High-pressure water enters a robot arm through a bought swivel, which must sit within 1 mm of the shoulder axis, beyond the shoulder motor. This part carries it. Take the shoulder axis and the plane of four post ends as datum. The posts are hexagons 17 mm across flats, on a 200 mm circle at 45° to the horizontal, each with an M8 thread. The swivel has an M20 x 1.5 stud 20 mm long, a 30 mm hexagon shoulder and a nut 10 mm high. The motor's end lies 51 mm behind the plane. Swivel and its share of tube weigh under 1 kg; the swivel's head turns with the arm at 178°/s, in a damp hall. Yearly need: 300.

The part has to hold one point on an axis, so a flat round plate on the four posts is enough. It is laser-cut from 5052 aluminium, tumbled and anodised against the damp; every hole is a plain one that the laser cuts in the same run, which keeps them true to each other.

Thickness is set by the stud: 20 mm less the 10 mm nut leaves 10. At 8 mm the nut is fully engaged with 2 mm to spare. The stud and nut then stand 12 mm into the 51 mm behind the disc.

The centre hole is 20.5 mm, so the swivel can sit at most 0.25 mm off its hole's centre. Four 9 mm holes take the M8 screws and add 0.5 mm at most.

The outside is 220 mm. The posts' corners reach 100 + 9.8 mm from the axis, so the disc just covers them, and 5.5 mm of metal stays outside each hole.

CAD program (build123d, mm):

```python
"""Swivel disc."""

import math
from typing import NamedTuple
from build123d import *

CLEAR = {3: 3.4, 4: 4.5, 5: 5.5, 6: 6.6, 8: 9, 10: 11, 12: 13.5, 16: 17.5, 20: 22}


def ring(pcd, count, start=0, centre=(0, 0)):
    return [polar(pcd / 2, start + 360 * k / count, centre) for k in range(count)]


def polar(r, angle, centre=(0, 0)):
    return centre[0] + r * math.cos(math.radians(angle)), centre[1] + r * math.sin(math.radians(angle))


class Servo(NamedTuple):
    """AC servo with brake and absolute encoder. The flange's face is z = 0 and the shaft points to +z."""
    side: float
    flange: float
    frame: float
    brake: float
    encoder: float
    pilot: float
    spigot: float
    pcd: float
    screw: int
    shaft: float
    shoulder: float
    end: float
    key: tuple  # width, how far it stands out, length
    end_screw: int
    plugs: tuple  # thread of the power socket and of the encoder socket
    socket: float  # depth of the power socket


BIG_SERVO = Servo(180, 18, 160, 55, 40, 114.3, 4, 200, 12, 35, 12, 54.5, (10, 3, 34), 8, (50, 20), 130)
DISC_D = 220
DISC_THICK = 8


def point(side, level, u=0, v=0):
    return Vector(*{"X": (level, u, v), "Y": (u, level, v), "Z": (u, v, level)}[side[1]])


def sign(side):
    return 1 if side[0] == "+" else -1


def normal(side):
    return point(side, sign(side))


def on(side, level, u=0, v=0, turn=0):
    """A place whose z looks to that side."""
    return Plane(point(side, level, u, v), point(side, 0, 1, 0), normal(side)).location * Rot(0, 0, turn)


def disc(side, level, d, centre=(0, 0)):
    return Face(Wire.make_circle(d / 2, Plane(on(side, level, *centre, turn=37))))


def cut_away(*solids):
    add(list(solids), mode=Mode.SUBTRACT)


def machine(cuts):
    cut_away(*[solid for cut in cuts for solid in cut.solids()])


def motor_holes(servo, centre=(0, 0)):
    return ring(servo.pcd, 4, 45, centre)


MIDDLE = [(0, 0)]


def circles(d, spots=MIDDLE):
    return [disc("+Z", 0, d, s) for s in spots]


face = disc("+Z", 0, DISC_D)
thick = DISC_THICK
windows = circles(CLEAR[8], motor_holes(BIG_SERVO)) + circles(20.5)
cuts = ()

with BuildPart() as sheet:
    extrude(face, thick, dir=(0, 0, 1))
    for window in windows:
        extrude(window, thick, dir=(0, 0, 1), mode=Mode.SUBTRACT)
    if cuts:
        machine(cuts)

result = sheet.part
```
